Behind a robot's chest cover, this piece leads sound to four microphones and fixes the cover's upper end to the shoulder bar. Datum: the bar's top face and the body's axis.

- Chest cover: 3 mm thick; at its middle the outer skin lies 89 mm in front of the axis and 7 mm above the bar, leaning back about 35°. It curves away to both sides.
- Four 7 mm holes in the cover, 34 mm apart, square to the skin.
- Microphone board: 126 × 22 mm, parallel to the skin and 16.5 mm behind its outside. Two 2.9 mm tapping screws at ±34 mm.
- A 5 mm foam gasket before the board must be squeezed to 3.5 mm.
- Shoulder bar: M4 screws from below, ±80 mm to the sides, 24 mm in front of the axis.
- Load: part of a 30 N push on the chest.
- 60 a year.

The piece joins a curved, leaning skin to a flat bar, and four straight ducts run through it. Printed PA12 gives all of that in one part.

The body is a bar 174 mm long and 22 mm wide, as wide as the board. Its front is cut to the cover's inner face less 0.2 mm for glue, so every duct is sealed round its hole; in the middle about 10 mm of depth remains. The ducts are 7 mm, like the holes they continue.

Two posts, 3.5 mm high, stand between the ducts. The board is screwed down on them, which sets the gasket's squeeze whatever the screwdriver does.

At each end a lug of 14 × 8 mm runs back on to the shoulder bar with a brass M4 insert. The cover can then be unscrewed from below again and again.

CAD program (CadQuery, mm):

```python
"""Microphone block. Bonded behind the chest: four sound ducts, and two lugs on the shoulder bar.
z is the height above the floor, so the bar's top face lies at z = 1248; the body's axis is x = y = 0, and the front faces -y."""

import math
import cadquery as cq

WALL = 3
BOND = 0.2                      # glue line between curved shells
DRAFT = 4
PAST = 7                        # a half shell's form runs this far past its parting
AROUND = 36                     # points round a section
TORSO_ROWS = [(830, 125, 96, 104, 2.1), (900, 116, 92, 95, 2.3), (980, 118, 100, 90, 2.4), (1060, 130, 112, 90, 2.5), (1140, 150, 119, 94, 2.5), (1200, 160, 113, 95, 2.5),
              (1245, 158, 95, 88, 2.5), (1272, 143, 75, 76, 2.4), (1287, 105, 62, 63, 2.2), (1295, 68, 55, 55, 2), (1316, 44, 42, 42, 2)]
NECKLINE = [(0, 1217), (18, 1220), (36, 1228), (54, 1238), (72, 1250), (88, 1261), (102, 1271), (114, 1279)]      # a soft crease, in x and z
NECKLINE_R, NECKLINE_DEPTH = 26, 2.5
MIC_Z, MIC_PITCH, MIC_HOLE = 1255, 34, 7
LOW = (True, True, False)
PILOT = 2.3                                                            # for 2.9 tapping screws in nylon
INSERT_HOLE = {3: 4, 4: 5, 5: 6}
FOAM_FIT = 3.5
BAR_TOP = 1248
MICS = [(k - 1.5) * MIC_PITCH for k in range(4)]
MIC_BOARD_SIZE = (126, 22)
MIC_DEPTH = 13
MIC_SCREWS, MIC_LUGS = [(MIC_PITCH, 0), (-MIC_PITCH, 0)], [(80, -24), (-80, -24)]


def eased(rows, count):
    """Rows at even steps, on curves that pass through the given ones and never overshoot them."""
    steps = [math.hypot(b[0] - a[0], max(abs(v - u) for u, v in zip(a[1:4], b[1:4]))) for a, b in zip(rows, rows[1:])]
    rates = [[(v - u) / h for u, v in zip(a, b)] for a, b, h in zip(rows, rows[1:], steps)]
    slopes = [rates[0], *([2 * p * q / (p + q) if p * q > 0 else 0 for p, q in zip(a, b)] for a, b in zip(rates, rates[1:])), rates[-1]]
    out = []
    for i in range(count):
        s, k = i * sum(steps) / (count - 1), 0
        while k < len(steps) - 1 and s > steps[k]:
            s, k = s - steps[k], k + 1
        t, h = s / steps[k], steps[k]
        out.append([(1 + 2 * t) * (1 - t) ** 2 * a + t * (1 - t) ** 2 * h * p + t * t * (3 - 2 * t) * b + t * t * (t - 1) * h * q
                    for a, b, p, q in zip(rows[k], rows[k + 1], slopes[k], slopes[k + 1])])
    return out


def lofted(rows, inset=0):
    """A solid through open rows of points that run anticlockwise and rise, its skin moved in by inset. Each row is closed by a line."""
    wires, last, count = [], len(rows) - 1, len(rows[0])
    for i, row in enumerate(rows):
        points = []
        for k, p in enumerate(row):
            along = row[min(k + 1, count - 1)] - row[max(k - 1, 0)]
            out = along.cross(rows[min(i + 1, last)][k] - rows[max(i - 1, 0)][k]).normalized()
            if i in (0, last):      # the ends stay flat
                out = cq.Vector(out.x, out.y, 0) * (1 / max(out.x ** 2 + out.y ** 2, 0.4))
            q = p - out * inset
            points.append(q if 0 < k < count - 1 else cq.Vector(q.x, p.y, q.z))
        curve = cq.Edge.makeSpline(points, parameters=list(range(count)))
        wires.append(cq.Wire.assembleEdges([curve, cq.Edge.makeLine(points[-1], points[0])]))
    return cq.Solid.makeLoft(wires)


def half_section(z, half, depth, full):
    """Half a rounded section toward -y, leaning in from the parting by the draft."""
    over, points = math.asin(PAST / depth), []
    for k in range(AROUND // 2 + 1):
        turn = -over + (math.pi + 2 * over) * k / (AROUND // 2)
        s, c = math.sin(turn), math.cos(turn)
        r = (abs(s) ** full + abs(c) ** full) ** (-1 / full)
        y = -depth * r * s if 0 < k < AROUND // 2 else PAST
        points.append(cq.Vector(-r * c * (half + y * math.tan(math.radians(DRAFT)) * min(1 + y / depth, 1) ** 2), y, z))
    return points


def both_sides(right):
    """The corners of a whole outline from those of its right half."""
    return [*right, *((-c[0], *c[1:]) for c in right[::-1] if c[0])]


def on_skin(body, x, z):
    """The plane on the body's front at x and z: its normal is the skin's, its x lies level."""
    line = cq.Edge.makeLine(cq.Vector(x, 0, z), cq.Vector(x, -300, z))
    hit = min(line.intersect(body).Vertices(), key=lambda v: v.Y)
    skin = min(body.Faces(), key=lambda f: f.distance(hit))
    normal = skin.normalAt(hit.Center())
    if normal.y > 0:
        normal = normal * -1
    return cq.Plane(origin=hit.toTuple(), xDir=cq.Vector(0, 0, 1).cross(normal), normal=normal)


def rail(spots, lifts):
    """The planes of a round that is pressed into the skin along spots; lifts: how far its centre stands off each."""
    centres = [spot.toWorldCoords((0, 0, lift)) for spot, lift in zip(spots, lifts)]
    params = [0.0]
    for a, b in zip(centres, centres[1:]):
        params.append(params[-1] + (b - a).Length)
    path = cq.Edge.makeSpline(centres, parameters=params)
    tangents = [path.tangentAt(t, mode="parameter") for t in params]
    return [cq.Plane(origin=centre, xDir=tangent.cross(spot.zDir), normal=tangent) for centre, tangent, spot in zip(centres, tangents, spots)]


def pressed(body, planes, r):
    sections = [
        cq.Workplane(plane).moveTo(-0.8 * r, 0.6 * r).threePointArc((0, r), (0.8 * r, 0.6 * r)).lineTo(0, 0).close().val()
        for plane in planes
    ]
    return body.cut(cq.Solid.makeLoft(sections))


def torso_body(inset=0):
    return lofted([half_section(z, half, depth, full) for z, half, depth, _, full in eased(TORSO_ROWS, 34)], inset)


def chest_form(torso, inset=0):
    """The torso's front with its neckline, which fades out on the shoulders."""
    points = both_sides(NECKLINE[::-1])
    spots = [on_skin(torso, x, z) for x, z in points]
    lifts = [NECKLINE_R - NECKLINE_DEPTH * min(k / 3 - 0.25, (len(points) - 1 - k) / 3 - 0.25, 1) for k in range(len(points))]
    return pressed(torso_body(inset), rail(spots, lifts), NECKLINE_R + inset)


def mic_seat(torso):
    """The microphone board's front face."""
    spot = on_skin(torso, 0, MIC_Z)
    return cq.Plane(origin=spot.toWorldCoords((0, 0, -MIC_DEPTH - FOAM_FIT)), xDir=spot.xDir, normal=spot.zDir)


torso = torso_body()
seat, room, lug = mic_seat(torso), chest_form(torso, WALL + BOND), 8

lugs = (
    cq.Workplane("XY", origin=(0, 0, BAR_TOP))
    .pushPoints([(x, y + 8 - 70 / 2) for x, y in MIC_LUGS])
    .box(14, 70, lug, centered=LOW)
)
ducts = cq.Workplane(seat).pushPoints([(x, 0) for x in MICS]).circle(MIC_HOLE / 2).extrude(2 * MIC_DEPTH)
posts = cq.Workplane(seat).pushPoints(MIC_SCREWS).circle(3.5).extrude(FOAM_FIT)
pilots = cq.Workplane(seat).pushPoints(MIC_SCREWS).circle(PILOT / 2).extrude(9)
inserts = cq.Workplane("XY", origin=(0, 0, BAR_TOP)).pushPoints(MIC_LUGS).circle(INSERT_HOLE[4] / 2).extrude(lug)

result = (
    cq.Workplane(seat)
    .workplane(offset=FOAM_FIT)
    .box(2 * MIC_LUGS[0][0] + 14, MIC_BOARD_SIZE[1], MIC_DEPTH, centered=LOW)
    .union(lugs)
    .intersect(cq.Workplane(obj=room))
    .cut(ducts)
    .union(posts)
    .cut(pilots)
    .cut(inserts)
)
```
